Two pairs of road wheels under a rubber track share their load through a rocking beam, 120 of which are needed a year. It turns on a 45 mm pivot tube and carries two 65 mm bearing housings, 125 mm ahead of and behind the pivot and 35 mm below it. It may rock about 5 degrees each way and must then stop against a flat edge 46 mm above the pivot's axis. On rough ground each housing takes up to 3.2 kN upward. When the machine turns on the spot, the ground, 150 mm below the pivot, pushes each wheel pair sideways with 1.1 kN. Mud and water are constant.

The side push sets the thickness, not the weight. Beside the pivot tube the beam is 74 mm high. There 3.2 kN upward gives only 24 MPa at 15 mm thick. The 1.1 kN sideways bends the plate across its thin direction to 41 MPa and twists it to about 33 MPa. At 10 mm both would be 2.25 times as high, right beside a weld, so I keep 15 mm of S355.

One laser-cut plate does it. The tube goes through a hole with 0.3 mm of play and is welded. The housings sit in half-round saddles, open below, so they drop in from underneath for welding. The top edge is flat, 34 mm above the pivot, and ends in heels 140 mm out with a 10 mm radius. These heels meet the edge above at 5 degrees, so the stops cost no extra piece. The outline is the same fore and aft, and the beam can't be fitted the wrong way round.

CAD program (build123d, mm):

```python
"""Bogie beam. Its heels meet the flat edge above it as stops."""

from build123d import *

SIDES = (-1, 1)  # front, rear
WELD_GAP = 0.3  # play of a piece that is put through a cut hole and welded
BELT_T = 25
CLEAT_H = 20
BELT_IN = CLEAT_H + BELT_T
ROAD_D = 140
AXLE_Z = BELT_IN + ROAD_D / 2
BOGIES, BOGIE_ARM = [(270, 150), (-205, 150)], 125
BOGIE_DROP = BOGIES[0][1] - AXLE_Z
BOGIE_TOP, BOGIE_HEEL, BOGIE_HEEL_R, BOGIE_BELLY = 34, 140, 10, 40
BOGIE_T = 15  # skid steering bends and twists the beams sideways
HOUSING_D = 65
SADDLE = 44  # half width of the ears round a bearing housing
TUBE_D = 45


def outline(points, r=0):
    """A polygon with round corners; a point's third number is its own radius."""
    with BuildSketch() as shape:
        Polygon(*[p[:2] for p in points], align=None)
        for p in points:
            if radius := (p[2] if len(p) > 2 else r):
                fillet(shape.vertices().sort_by_distance((*p[:2], 0))[0], radius)
    return shape.sketch


def mirrored(half):
    """A whole outline from its half on the +x side."""
    return [*half, *[(-p[0], *p[1:]) for p in reversed(half)]]


def holes(d, *places):
    with Locations(*places):
        Circle(d / 2, mode=Mode.SUBTRACT)


end = BOGIE_ARM + SADDLE
half = [(BOGIE_BELLY, -BOGIE_BELLY, 30), (BOGIE_ARM - SADDLE - 10, -BOGIE_DROP, 30), (end, -BOGIE_DROP), (end, 0, 20), (BOGIE_HEEL, BOGIE_TOP, BOGIE_HEEL_R)]
with BuildPart() as beam:
    with BuildSketch(Plane.YZ):
        add(outline(mirrored(half)))
        holes(TUBE_D + WELD_GAP, (0, 0))
        holes(HOUSING_D + WELD_GAP, *[(s * BOGIE_ARM, -BOGIE_DROP) for s in SIDES])
    extrude(amount=BOGIE_T / 2, both=True)

result = beam.part
```
